A row of twelve voltage regulators beside a processor loses 24 W in all, and needs a heat sink that works in oil.

Datum: x 0, y 0 at the middle of the row, z 0 on the circuit board; mm.

- The regulators cover x ±36.5; their tops are at z 1.5, with a soft pad 0.5 thick and 7 wide over them.
- Tall chokes stand beside the row from y 7 onward, up to z 8.
- The board has holes for two sprung 3 mm push pins at x ±44.5, y 0; their heads are 5.8 across.
- Oil at up to 35 °C rises along y. Take 150 W/m²K at the surfaces.
- The sink should stay under 100 °C.
- 4,000 a year.

The sink is a bar of aluminium 6063, 98 x 11, which leaves 1.5 to the chokes. Its base is 2 thick and lies on the pad.

The oil flows across the bar, so the fins stand across it too: 22 of them, 1.7 thick and 6 high, with gaps of 2. Their sides give 22 x 2 x 11 x 6 = 2,900 mm². At 150 W/m²K, 24 W then needs a rise of about 55 K, or 90 °C in the warmest oil. The film figure is an estimate, so this has to be tested.

The fins stop at x ±39.7, which leaves flat ends for the pin heads. Those ends are rounded by 5.

It is milled from flat bar and tumbled. An extrusion with these fins would be 98 wide and cut into slices of 11; 4,000 slices use some 50 m a year, too little to repay so wide a die.

The part in FreeCAD (millimetres):

```python
"""Regulator sink."""

import FreeCAD as App
import Part
from FreeCAD import Vector

VR_PIN = 44.5
CHIP_H, PAD_T, SINK_BASE, PIN_HOLE = 1.5, 0.5, 2, 3.2

VR_PINS = [(-VR_PIN, 0), (VR_PIN, 0)]

SINK_Z = (CHIP_H + PAD_T, CHIP_H + PAD_T + SINK_BASE)
VR_SIZE, VR_END, VR_FINS = (98, 11), 5, (22, 3.7, 1.7, 6)  # fins: count, pitch, thickness, height

(l, w), (count, pitch, fin, height) = VR_SIZE, VR_FINS
sink = Part.makeBox(l, w, SINK_BASE, Vector(-l / 2, -w / 2, SINK_Z[0]))
sink = sink.makeFillet(VR_END, [e for e in sink.Edges if e.BoundBox.ZLength > SINK_BASE / 2])

for x, y in VR_PINS:
    sink = sink.cut(Part.makeCylinder(PIN_HOLE / 2, SINK_BASE, Vector(x, y, SINK_Z[0])))

fins = []
for i in range(count):
    x = (i - (count - 1) / 2) * pitch
    fins.append(Part.makeBox(fin, w, height, Vector(x - fin / 2, -w / 2, SINK_Z[1])))
sink = sink.multiFuse(fins).removeSplitter()

result = sink
Part.show(result)
```
